Front panel of a machine base 1,300 mm long, between its deck and the waste bins. Lengths are from the base's left end, heights from the floor.

- The deck's top is at 450. It has M5 threads 22 mm behind its front edge, 60 mm from each end.
- Modules are drawn out forward over the deck.
- The bins' fronts stand 40 mm before the deck's edge; their tops are at 298.
- Four dock sockets sit at 208, 533, 858 and 1,183, height 348. Their mouths, 89.6 x 53.6 mm, come through from behind; a flange stays behind.
- Cart locks pull two sockets forward, about 100 N each (estimate).
- A mains isolator, or a plug, sits at 407, height 364, with a 30 mm neck. A panel with an isolator is earthed by an M5 stud on its back, at 435, height 342.
- A spy hole of 10 mm is wanted at 598, height 364.
- Two cards of 62 x 22 mm lie below the surface at 87 and 752, height 388.
- Other bases adjoin. 600 a year.

I cut and fold this panel from 2 mm steel sheet, so its outline needs no tool.

A flange lies 40 mm deep on the deck, under two M5 screws that are reached from above. With those out, the way is free for a module. From the flange the sheet slopes down to a face flush with the bins and ends at height 303, 5 mm above them. A 22 mm return stiffens that lower edge, which nothing else holds. The panel is 1,294 mm long and leaves 3 mm at each end.

The socket windows are 90 x 54 mm, 0.2 mm clear all round. A cart's lock pulls its socket's flange against the back of the sheet, so the bond there isn't peeled. The panel's give under two locks is to be tested.

Every panel has the isolator's hole, which a plug can shut. The hole is 30.5 mm wide, as one of 30 mm, the neck's own width, would leave no room for play or paint. A steel panel that carries a mains isolator needs an earth, and a painted flange under two screws is no sure one. So each panel that gets an isolator has an M5 earth stud welded to its back, at 435, height 342, and masked before painting, so that the earth lead's lug meets bare metal. The stud is a bought part, and the program draws the panel without it. The cards' fields are pressed in 3 mm deep with 45° sides.

CAD program (CadQuery, mm):

```python
"""Long fascia."""

import math
import cadquery as cq

NARROW = 325
LONG = 1300
SHEET = 2
CLEARANCE = {5: 5.5}
BASE_Y = (-190, 1490)
BASE_TOP = 450
DECK_FRONT = -150
FASCIA_Z = (303, 422)
SOCKET_X = 208
SOCKET_Z = 348
SOCKET_W = 90
SOCKET_H = 54
ISOLATOR_X, ISOLATOR_Z, ISOLATOR_HOLE = 407, 364, 30.5  # the neck is 30
SPY_HOLE, SPY_HOLE_X = 10, 598
CARD_X, CARD_Z, CARD_FIELD, CARD_DEPTH = (87, 752), 388, (68, 28), 3

length = LONG

front, top = BASE_Y[0], BASE_TOP + SHEET

# The section of the bent sheet, in (y, z). A bend's inside radius is SHEET.
slope = math.atan2(top - FASCIA_Z[1], DECK_FRONT - 6 - front)
outer = [
    (DECK_FRONT + 40, top),
    (DECK_FRONT - 6, top),
    (front, FASCIA_Z[1]),
    (front, FASCIA_Z[0]),
    (front + 22, FASCIA_Z[0]),
]
inner = [
    (DECK_FRONT + 40, top - SHEET),
    (DECK_FRONT - 6 + SHEET * math.tan(slope / 2), top - SHEET),
    (front + SHEET, FASCIA_Z[1] - SHEET * math.tan((math.pi / 2 - slope) / 2)),
    (front + SHEET, FASCIA_Z[0] + SHEET),
    (front + 22, FASCIA_Z[0] + SHEET),
]
section = cq.Sketch().polygon(outer + inner[::-1] + outer[:1])
for corners, radius in ((outer, 2 * SHEET), (inner, SHEET)):
    for y, z in corners[1:-1]:
        section = section.reset().vertices(cq.selectors.NearestToPointSelector((y, z, 0))).fillet(radius)

part = cq.Workplane("YZ", origin=(3, 0, 0)).placeSketch(section.reset()).extrude(length - 6)

# sockets, isolator and spy hole
# With an isolator, a bought M5 earth stud is welded to the back at x 435, z 342, and masked before painting.
sockets = (
    cq.Sketch()
    .push([(x + SOCKET_X, SOCKET_Z) for x in range(0, length, NARROW)])
    .rect(SOCKET_W, SOCKET_H)
    .reset()
    .vertices()
    .fillet(3)
    .reset()
)
part = part.cut(cq.Workplane("XZ", origin=(0, front, 0)).placeSketch(sockets).extrude(-SHEET))
for x, d in ((ISOLATOR_X, ISOLATOR_HOLE), (SPY_HOLE_X, SPY_HOLE)):
    part = part.cut(cq.Workplane("XZ", origin=(x, front, ISOLATOR_Z)).circle(d / 2).extrude(-SHEET))

# sunk fields for cards
fields = (
    cq.Sketch()
    .push([(CARD_Z, x) for x in CARD_X])
    .rect(CARD_FIELD[1], CARD_FIELD[0])
    .reset()
    .vertices()
    .fillet(2 * CARD_DEPTH)
    .reset()
)
part = part.union(
    cq.Workplane("ZX", origin=(0, front + SHEET, 0)).placeSketch(fields).extrude(CARD_DEPTH, taper=45)
)
part = part.cut(
    cq.Workplane("ZX", origin=(0, front, 0)).placeSketch(fields).extrude(CARD_DEPTH, taper=45)
)

# clearance holes for the fascia bolts
part = part.cut(
    cq.Workplane("XY", origin=(0, 0, top))
    .pushPoints([(x, DECK_FRONT + 22) for x in (60, length - 60)])
    .circle(CLEARANCE[5] / 2)
    .extrude(-SHEET)
)

result = part
```
